In a glider's buoyancy engine, a plate travels along a rail, and a small lever switch must report each end of its travel. Design one bracket that serves at both ends.

- The rail is 10 mm square, with an M3 thread through it from its outer face.
- The switch is 12.8 long, 5.8 thick and 6.5 high, with two holes for 2 mm screws, 6.5 apart and 1.5 above its base. Its lever is 4 wide and reaches 7.3 mm from the switch's middle.
- The travelling plate can be touched from 5.3 to 15.9 mm beside the rail's middle line, and no further out than 1 mm inside the rail's centre.
- At each end of its travel the plate stops 5.8 mm short of the middle of the thread there.
- The two switches face opposite ways.
- Switches trip with the lever's tip 8.3 mm above the base, within 1.5 mm either way, and this must be set on assembly.
- Only the lever's spring loads the bracket.
- Twenty a year.

The bracket is an angle. A foot 3 mm thick lies on the rail's outer face, and a wall 5 mm thick runs down beside the rail and carries the switch.

That wall puts the lever between 10.9 and 14.9 mm from the rail's middle, inside the plate's 15.9. The switch sits 2.5 mm outward of the rail's centre, so its lever touches 4.8 mm inside it, well on the plate.

The foot's slot lets the M3 screw sit 1.5 mm either way, but toward the plate only 0.8 mm of that can be used. Bracket and switch reach 5 mm from the thread's middle, and the plate stops at 5.8; any closer, and it strikes them before its own stop. This still covers the scatter of the switch. A middling one trips 6.8 mm from its screws, 1 mm before the stop. The earliest trips at 8.3 and is moved 1.5 mm away. The latest trips at 5.3, so it must be moved 0.5 to 0.8 mm toward the plate: set it with a 0.1 mm feeler between switch and stopped plate, and it trips 0.2 mm before the stop. Foot and wall sit flush with the rail's square faces, so the bracket cannot twist.

The pilots for the switch screws lie in the middle of the 10 mm length. A switch can be fitted facing either way, and one bracket does for both ends. It is a solid PLA print that stands on one end, and the 1.6 mm pilots are drilled to size.

The part in CadQuery (millimetres):

```python
"""Switch bracket. An angle on the top rail, about the rail's middle; it takes a switch either way round."""

import cadquery as cq

M3 = 3.4
RAIL = 10
SWITCH_BODY = (12.8, 5.8, 6.5)
SWITCH_HOLES = (-3.25, 3.25)
BRACKET_LENGTH, BRACKET_FOOT, BRACKET_WALL, BRACKET_SLOT, BRACKET_OUT = 10, 3, 5, 3, 2.5  # two hang on the top rail, one at each end of the stroke

SWITCH_PILOT = 1.6
BRACKET_PILOTS = [BRACKET_OUT + u for u in SWITCH_HOLES]

side = RAIL / 2

foot = cq.Workplane("XY").box(BRACKET_FOOT, RAIL, BRACKET_LENGTH).translate((side + BRACKET_FOOT / 2, 0, 0))
wall = cq.Workplane("XY").box(SWITCH_BODY[0], BRACKET_WALL, BRACKET_LENGTH).translate((BRACKET_OUT, -side - BRACKET_WALL / 2, 0))
slot = cq.Workplane("YZ").workplane(offset=side).slot2D(BRACKET_SLOT + M3, M3, 90).extrude(BRACKET_FOOT)
pilots = (
    cq.Workplane("XZ")
    .workplane(offset=side)
    .pushPoints([(u, 0) for u in BRACKET_PILOTS])
    .circle(SWITCH_PILOT / 2)
    .extrude(BRACKET_WALL)
)

result = foot.union(wall).cut(slot).cut(pilots)
```
